Cover for the switchgear box in the tail of a greenhouse trolley.

- The box's mouth faces rearward and is upright: 230 high, 270 wide outside. Datum: its centre.
- The box stands 16 out of the trolley's skirt, so that a cover can reach over its edge.
- Inside the mouth, M4 threads wait at 55 above and below the centre and 109.5 to each side.
- Dripping water must run off without entering the joint.
- It also carries a service wedge on its outside: 6.35 thick, less than 0.3 kg, with a 6.6 hole, taken off by hand without a tool.
- Opened for fuses and jump leads by one person.
- Quantity: 200 a year.

Water runs down an upright face, so the lid should lap over the box and not butt against it. I fold a shallow pan from 1.52 DC01, a soft sheet that folds cleanly. It is 236 by 276 outside, which leaves 1.5 around the box for coating and bending errors.

The lip is 14 deep over the outside. At the top, water off the skirt lands in the slot behind it and creeps through the 1.5 gap under the lip to the box's edge, where metal on metal would let it in. So I stick a soft closed-cell foam strip, 10 wide and 3 thick, round the lid's inside, close against the lip, where it lies over the whole edge of the box; its ends meet at the bottom. The water stops at the strip, runs down round the box and drips off below. Pressed to half by the screws, the strip holds the lid 1.5 off the box. The lip then covers 11 of the box, which stands out 16, so 5 remains to the skirt, and M4 x 8 screws still reach 5 into the threads. The corners lap and need no weld.

Four 5 mm holes match the M4 threads and allow half a millimetre of error each way. A 6 mm hole at the centre takes a pressed-in stud, on which a wing nut can hold the wedge. There it is well clear of all four screws.

Laser and brake need no tools of their own for 200 lids. The lid is powder coated before the strip goes in.

The model, in CadQuery:

```python
"""Box lid. The origin is the centre of its outer face, not of the box's mouth; x points down and z into the box."""

import math

import cadquery as cq

SIDES = (-1, 1)
THIN_T = 1.52
TAB_SCREWS = 110
TAB_SCREW_IN = 24  # from the inner face of the box's side wall to the M4 threads
BOX_L = 230
BOX_W = 270
LID_LIP = 14  # covers 11 of the box, with the foam strip inside the lid pressed to 1.5


def flange(length, t, height, wider=0.0):
    """A square fold of inside radius t, towards +y. The origin is the middle of the bend's start on the outer face; height: over the outside."""
    c = t * math.sqrt(0.5)
    bend = (
        cq.Workplane("YZ")
        .threePointArc((2 * c, 2 * t - 2 * c), (2 * t, 2 * t))
        .lineTo(t, 2 * t)
        .threePointArc((c, 2 * t - c), (0, t))
        .close()
        .extrude(length / 2, both=True)
    )
    wall = (
        cq.Workplane("XY")
        .box(length + 2 * wider, t, height - 2 * t, centered=(True, False, False))
        .translate((0, t, 2 * t))
    )
    return bend.union(wall)


def pan(length, width, height, t):
    """A box folded up from one blank, with lapped corners."""
    body = cq.Workplane("XY").box(length - 4 * t, width - 4 * t, t, centered=(True, True, False))
    x_wall = flange(width - 4 * t, t, height, 2 * t).translate((0, length / 2 - 2 * t, 0))
    y_wall = flange(length - 4 * t, t, height, t - 0.2).translate((0, width / 2 - 2 * t, 0))
    for s in SIDES:
        body = body.union(x_wall.rotate((0, 0, 0), (0, 0, 1), s * 90))
        body = body.union(y_wall.rotate((0, 0, 0), (0, 0, 1), 90 - s * 90))
    return body


def tab_screws(width):
    """Where the four screws stand that hold a lid on a box of this width."""
    return [(a * TAB_SCREWS / 2, b * (width / 2 - THIN_T - TAB_SCREW_IN)) for a in SIDES for b in SIDES]


result = (
    pan(BOX_L + 4 * THIN_T, BOX_W + 4 * THIN_T, LID_LIP, THIN_T)
    .faces("<Z")
    .workplane(origin=(0, 0, 0))
    .pushPoints(tab_screws(BOX_W))
    .hole(5)
    .faces("<Z")
    .workplane(origin=(0, 0, 0))
    .hole(6)  # for the service wedge's self-clinching stud
)
```
